A microscope's focus gearbox hangs inside a cast stand between two side parts. This is the right one; 2,000 a year. Datum: the knob shaft's centre, x to the rear, y up, on the part's inner face.

- Carry the knob shaft's bush, 11.98 mm outside, at (0, 0). It slides in from outside and must be locked and released from below.
- Hold two 5 mm steel gear axles at (-30, 0) and (30, 0), without play. The gears are module 0.5.
- Hang from the stand's ceiling at y = 28. Its 3.4 mm holes lie at x = -16 and 95, 3 mm outside the inner face.
- Join a guide block that touches the inner face from x = 92 to 102, with M3 threads at (97, -16) and (97, 8).
- Worst load: 270 N, nearly straight up or down, at the rear axle.
- Room: x -45 to 110, y down to -30, 7.5 mm outwards to the stand's wall.

Everything this plate holds lies in one plane, so a flat plate does it: 140 x 52 x 6 mm of 6061-T6, laser-cut. The laser cannot hold gear centres, so the three shaft seats are reamed in one set-up.

Six millimetres leaves 1.5 mm of metal on each side of the M3 threads in the top edge, by which the plate hangs. It also keeps the axle's pressure low: the axle reaches 4.5 mm into the plate, so 270 N / (5 x 4.5) = 12 MPa. The axle holes are 4.98 mm, a press fit. The bush hole is 12 mm, a slip fit.

A set screw locks the bush. Its hole rises from the bottom edge, 3.4 mm wide for the first 10 mm and then threaded for the last 8 mm, so a key reaches it from below.

The brief leaves only 1.5 mm of room beyond the outer face. The two screws into the guide block therefore sit in recesses 6 mm wide and 3 mm deep, which take their whole heads.

CAD program (CadQuery, mm):

```python
"""Right cheek. Lies flat: X runs to the rear from the knobs' axis, Y up."""

import cadquery as cq

WALL = 3
VALLEY_Z = 101
AXIS_Y = 126
MODULE = 0.5
PINION = 20
WHEEL = 100
CENTRES = MODULE * (PINION + WHEEL) / 2
FOCUS_Y = 62
FOCUS_Z = 70
CHEEK_T = 6
BUSH_D = 12
CEILING = VALLEY_Z - WALL - FOCUS_Z
SLIDE_BACK = 16
SLIDE_FOOT = -24
WAY_H = 12
GUIDE_T = 10
CHEEK_END = AXIS_Y - FOCUS_Y + SLIDE_BACK + WAY_H + GUIDE_T
HANGERS = (-16, 95)
CHEEK_SCREWS = [(CHEEK_END - GUIDE_T / 2, z) for z in (-16, 8)]
PITCH = {2: 0.4, 3: 0.5, 4: 0.7, 5: 0.8}


def tapped(wp, points, d, depth):
    """Tapped holes at points of a workplane, with the core drilled deeper."""
    return (
        wp.pushPoints(points).hole(d, depth)
        .pushPoints(points).hole(d - PITCH[d], depth + 3 * PITCH[d])
    )


cheek = (
    cq.Workplane("XY", origin=(-CENTRES - 8, SLIDE_FOOT, 0))
    .box(CHEEK_END + CENTRES + 8, CEILING - SLIDE_FOOT, CHEEK_T, centered=False)
    .edges("|Z").fillet(2)
    .faces(">Z").workplane(origin=(0, 0, CHEEK_T))
    .pushPoints([(0, 0)]).hole(BUSH_D)
    .pushPoints([(-CENTRES, 0), (CENTRES, 0)]).hole(4.98)
    .pushPoints(CHEEK_SCREWS).cboreHole(3.4, 6, 3)
)

# for the set screw that locks the bush
cheek = (
    cheek.copyWorkplane(cq.Workplane("XZ", origin=(0, SLIDE_FOOT, CHEEK_T / 2)))
    .pushPoints([(0, 0)]).hole(3.4, 10)
    .pushPoints([(0, 0)]).hole(3, -SLIDE_FOOT)
)

ceiling = cheek.copyWorkplane(cq.Workplane("ZX", origin=(0, CEILING, CHEEK_T / 2)))
result = tapped(ceiling, [(0, x) for x in HANGERS], 3, 8)
```
